Two of these carry the PC-ABS lid of a household floor robot, so 400,000 are needed a year; each turns in two open-topped grooves, 4.1 mm wide, that lie 12.5 to 15.4 mm either side of its middle and are capped after fitting. From the pivot axis, the lid's underside is 5.7 mm up and its front edge 14.6 mm back, while a fixed panel over the axis has its underside 5.5 mm up, its top 7.5 mm up and its rear edge 13.7 mm back, rounded by 0.4 mm at the top; the lid must swing 100° clear of that edge, then rest on an upright wall 17.3 mm behind and 19 mm below the axis. The hinge is lowered through a slot 24.9 mm wide behind the axis and 4.8 mm wide for 24 mm ahead of it, and the pair must survive a 10 N push on the open lid's far edge, 247 mm from the axis.

The pivot is hidden under a fixed panel, so a straight arm would hit the panel's edge. A gooseneck goes round it. The edge's lower corner lies 14.8 mm from the axis, its rounded upper one reaches out to 15.43 mm, and the neck's inside radius is 16.1 mm, which leaves 0.7 mm. The lid's own front edge, 15.67 mm from the axis, passes the upper corner by only 0.24 mm, so the foot must be welded in its right place. At 100° the 4 mm spoke still clears the lower corner by 0.8 mm.

PC-ABS matches the lid, so the flat 24 mm wide foot can be welded to it, and it stands a careless push. Each hinge takes 5 N × 247 mm = 1,235 N mm. The neck, 24 wide and 3.7 thick, sees about 1,235/(24 × 3.7²/6) = 23 MPa. A thin strut braces the foot.

A 4 mm web in the middle ends in a rounded nose, which swings under the axis and meets the wall at 100°. It passes the narrow front slot when the hinge is lowered in. Moulding parts the piece on its middle plane, and both 4 mm trunnions draw out along the axis.

The model, in CadQuery:

```python
"""Lid hinge. A gooseneck about its axis. The nose of its web stops the open lid on the upright wall behind the axis."""

from math import acos, asin, atan2, cos, degrees, hypot, radians, sin, tan
import cadquery as cq

CHASSIS_WALL = 2.6
DRAFT = 0.6
PANEL_LOW = 74.7
STRIP_REAR = -68.3
FLOOR = 14.6
HINGE, HINGE_WIDTH, HINGE_REACH, HINGE_NECK, LID_OPENS = (117, -82, 69), 24, 19.8, 3.7, 100
HOUSING = [(92.7, -62.5), (148, -62.5), (148, -22.5), (131.5, -22.5), (131.5, 36), (92.7, 36)]


def polar(r, angle, centre=(0, 0)):
    return centre[0] + r * cos(radians(angle)), centre[1] + r * sin(radians(angle))


def bearing_of(a, b):
    return degrees(atan2(b[1] - a[1], b[0] - a[0]))


def swung(point, centre, angle):
    return polar(hypot(point[0] - centre[0], point[1] - centre[1]), bearing_of(centre, point) + angle, centre)


def belted(plane, circles):
    """What a band round the circles (x, y, r), listed anticlockwise, encloses."""
    pairs = list(zip(circles, circles[1:] + circles[:1]))
    ways = [bearing_of(a, b) - degrees(acos((a[2] - b[2]) / hypot(b[0] - a[0], b[1] - a[1]))) for a, b in pairs]
    band = plane.moveTo(*polar(circles[0][2], ways[-1], circles[0]))
    for k, (a, b) in enumerate(pairs):
        middle = ways[k - 1] + (ways[k] - ways[k - 1]) % 360 / 2
        band = band.threePointArc(polar(a[2], middle, a), polar(a[2], ways[k], a))
        if k < len(pairs) - 1:
            band = band.lineTo(*polar(b[2], ways[k], b))
    return band.close()


ACROSS = "YZ"  # sketch in (y, z), heights along x

_, y, z = HINGE
corner, seat, half, drop = (STRIP_REAR - y, PANEL_LOW - 0.2 - z), PANEL_LOW - z, HINGE_WIDTH / 2, 19
spoke = bearing_of((0, 0), corner) - degrees(asin(2.8 / hypot(*corner))) - LID_OPENS
wall = HOUSING[0][1] - CHASSIS_WALL + (z - drop - FLOOR) * tan(radians(DRAFT)) - y
nose = swung((wall - 2, -drop), (0, 0), -LID_OPENS)

# One side of the hinge, each part narrowing outward from the middle
reach = cq.Workplane(ACROSS).circle(HINGE_REACH).extrude(half, taper=DRAFT)
throat = cq.Workplane(ACROSS).circle(HINGE_REACH - HINGE_NECK).extrude(half, taper=-DRAFT)
arm = (
    cq.Workplane(ACROSS)
    .center(12.5, 0)
    .rect(25, 4)
    .extrude(half, taper=DRAFT)
    .rotate((0, 0, 0), (1, 0, 0), spoke)
)
neck = (
    cq.Workplane(ACROSS)
    .polyline([(0, 0), polar(40, spoke), (40, -20), (40, seat - 1), (12, seat - 1)])
    .close()
    .extrude(half, taper=DRAFT)
    .cut(throat)
    .union(arm)
    .intersect(reach)
)
barrel = cq.Workplane(ACROSS).circle(3.2).extrude(half, taper=DRAFT)
plate = cq.Workplane(ACROSS).center((15.7 + 31) / 2, seat - 1.3).rect(31 - 15.7, 2.6).extrude(half, taper=DRAFT)

foot, head = (17.3, -5), (29.4, seat - 1.6)
strut = (
    cq.Workplane(ACROSS)
    .center((foot[0] + head[0]) / 2, (foot[1] + head[1]) / 2)
    .slot2D(hypot(head[0] - foot[0], head[1] - foot[1]) + 2.2, 2.2, bearing_of(foot, head))
    .extrude(half, taper=DRAFT)
)
pin = cq.Workplane(ACROSS, origin=(half - 1, 0, 0)).circle(2).extrude(4, taper=DRAFT)
side = neck.union(barrel).union(plate).union(strut).union(pin)

web = belted(
    cq.Workplane(ACROSS, origin=(-2, 0, 0)),
    [(0, 0, 2.6), (*nose, 2), (*polar(13, spoke), 1.6)],
).extrude(4)

result = side.union(side.mirror("YZ")).union(web)
```
